- With the door of a fused switch open, this sliding part must keep the handle near OFF. The closing door pushes it back and frees the handle.
- Datum: handle pivot axis and inner face of the end plate; y runs away from the door. Positions are with the door shut.
- Pivot hub: 26 mm across, 11 mm long, flats 19 mm apart and parallel to y at OFF. It turns 60°. The door can open with the handle up to 6° off OFF.
- Guides: two headed 7 mm pins at y = ±40, with 2.48 mm under their heads. Travel: 10 mm toward the door.
- Door: inner face at y = −83.5, cut away from x = +7 to +37.
- A latch crosses 4.1 mm below the end plate, at y = −69 to −53.
- Return spring: 0.47 N/mm, free length 25 mm, fitted 40 mm, 6.8 mm below the end plate. Its post at (−27, −6.6) has a 7 mm foot.
- Handle torque: 14 N m.
- Indoors; 2,000 a year.

The handle has to turn freely with the door shut and be caught with it open, so one opening has two shapes. A 30 mm circle clears the 26 mm hub by 2 mm. Behind it is a slot 21 mm wide, which slides over the hub's flats when the plate moves out 10 mm. The slot lets the hub turn 6.9° before a corner jams, so it still engages if the door is opened at 6°.

That corner bears 7.7 mm from the axis: 14 / 0.0077 = 1.8 kN. I therefore use S355, 2.28 mm thick, laser-cut, bent and zinc plated. It also fits between the end plate and the latch.

The guide slots end the outward travel. They have 1 mm to spare inward, so the door sets the shut position. The nose ends at x = +3, on solid door beside the cut-out. The left flank stops at −22, 1.5 mm from the post's foot.

A bent tab takes the spring and leans 10° away from its pull, which keeps the hook on. The spring gives 0.47 × 15 = 7 N shut and 2.4 N open.

The model, in FreeCAD:

```python
"""Interlock plate. With the door open it slides out, and its slot traps the pivot's flats, even with the handle 6 degrees off OFF.
The origin is on the pivot's axis, in the plate's lower face, 2.38 mm below the end plate's inner face; z runs toward the end plate."""

import math

import FreeCAD as App
import Part
from FreeCAD import Vector

Z = Vector(0, 0, 1)
FORE = Vector(0, -1, 0)
SHEET = 1.52
PLATE = 2.28
PLATE_RADIUS = 3.5
PLAY = 0.2
RUNNER_D = 7
HOOK_RISE = 5.6
PIVOT_Y = 85
HUB_D = 26
HUB_FLATS = 19
BOLT_TRAVEL, BOLT_RIVET, BOLT_SPRING = 10, 40, (-27, 31)


def outline(*corners):
    """A closed outline; a corner is (x, y), or (x, y, radius)."""
    points = [Vector(c[0], c[1], 0) for c in corners]
    bends = []  # start, middle and end of each corner's arc
    for i, corner in enumerate(corners):
        point = points[i]
        if len(corner) == 2:
            bends.append((point, None, point))
            continue
        radius = corner[2]
        a = (points[i - 1] - point).normalize()
        b = (points[(i + 1) % len(points)] - point).normalize()
        half = a.getAngle(b) / 2
        reach = radius / math.tan(half)
        middle = point + (a + b).normalize() * (radius / math.sin(half) - radius)
        bends.append((point + a * reach, middle, point + b * reach))
    edges = []
    for i, (start, middle, end) in enumerate(bends):
        edges.append(Part.LineSegment(bends[i - 1][2], start).toShape())
        if middle is not None:
            edges.append(Part.Arc(start, middle, end).toShape())
    return Part.Face(Part.Wire(edges))


def fold(placement, path, t, length, radius):
    """Bent sheet: path is its middle line on the placement's XY plane, radius the inside one."""
    points, corners = [Vector(x, y, 0) for x, y in path], []
    for way in (1, -1):  # out along one face, back along the other
        line = points[::way]
        normals = [(b - a).normalize().cross(Z) for a, b in zip(line, line[1:])]
        for i, (point, a, b) in enumerate(zip(line, normals[:1] + normals, normals + normals[-1:])):
            p = point + (a + b) * (t / 2 / (1 + a.dot(b)))
            if 0 < i < len(line) - 1:
                corners.append((p.x, p.y, radius + (t if a.cross(b).z > 0 else 0)))
            else:
                corners.append((p.x, p.y))
    sheet = outline(*corners).extrude(Vector(0, 0, length))
    return sheet.transformed(placement.toMatrix())


def spring_tab(end, pull, plate, root, radius):
    """A narrow tab that leans away from a spring's pull; plate is the way from the spring's end to the plate."""
    knee = 3.3
    across = pull.cross(plate)
    placement = App.Placement(end - across * 2, App.Rotation(pull, across.cross(pull), across, "XZY"))
    return fold(placement, [(knee + root, HOOK_RISE), (knee, HOOK_RISE), (1, -7.5)], PLATE, 4, radius)


def slot(start, end, width):
    """A slot along Y through the plate, from one end's centre to the other's."""
    r = width / 2
    wire = Part.Wire([
        Part.LineSegment(Vector(r, start, 0), Vector(r, end, 0)).toShape(),
        Part.Arc(Vector(r, end, 0), Vector(0, end + r, 0), Vector(-r, end, 0)).toShape(),
        Part.LineSegment(Vector(-r, end, 0), Vector(-r, start, 0)).toShape(),
        Part.Arc(Vector(-r, start, 0), Vector(0, start - r, 0), Vector(r, start, 0)).toShape(),
    ])
    return Part.Face(wire).extrude(Vector(0, 0, PLATE))


def double_d(d, flats, y):
    disc = Part.makeCylinder(d / 2, PLATE, Vector(0, y, 0))
    return disc.common(Part.makeBox(flats, d + 1, PLATE, Vector(-flats / 2, y - (d + 1) / 2, 0)))


nose, (x, y) = SHEET - PIVOT_Y, BOLT_SPRING
plate = outline((-11, nose, 3), (3, nose, 3), (10, -55, 5), (10, -33, 10), (22, -19, 10), (22, 27, 10), (10, 41, 10), (10, 60, 4), (-10, 60, 4),
                (-10, 41, 10), (-21, 28, 2), (-21, y - 8), (x - 6, y - 8, 2), (x - 6, 11, 3), (-22, 11, 2), (-22, -19, 10), (-11, -33, 10))
plate = plate.extrude(Vector(0, 0, PLATE))
plate = plate.cut(Part.makeCylinder((HUB_D + 4) / 2, PLATE))
plate = plate.cut(double_d(HUB_D + 1, HUB_FLATS + 2, BOLT_TRAVEL))
for at in (-BOLT_RIVET, BOLT_RIVET):
    plate = plate.cut(slot(at - 1, at + BOLT_TRAVEL, RUNNER_D + PLAY))
plate = plate.fuse(spring_tab(Vector(x, y, PLATE / 2 - HOOK_RISE), FORE, Z, 9, PLATE_RADIUS))

result = plate.removeSplitter()
Part.show(result)
```
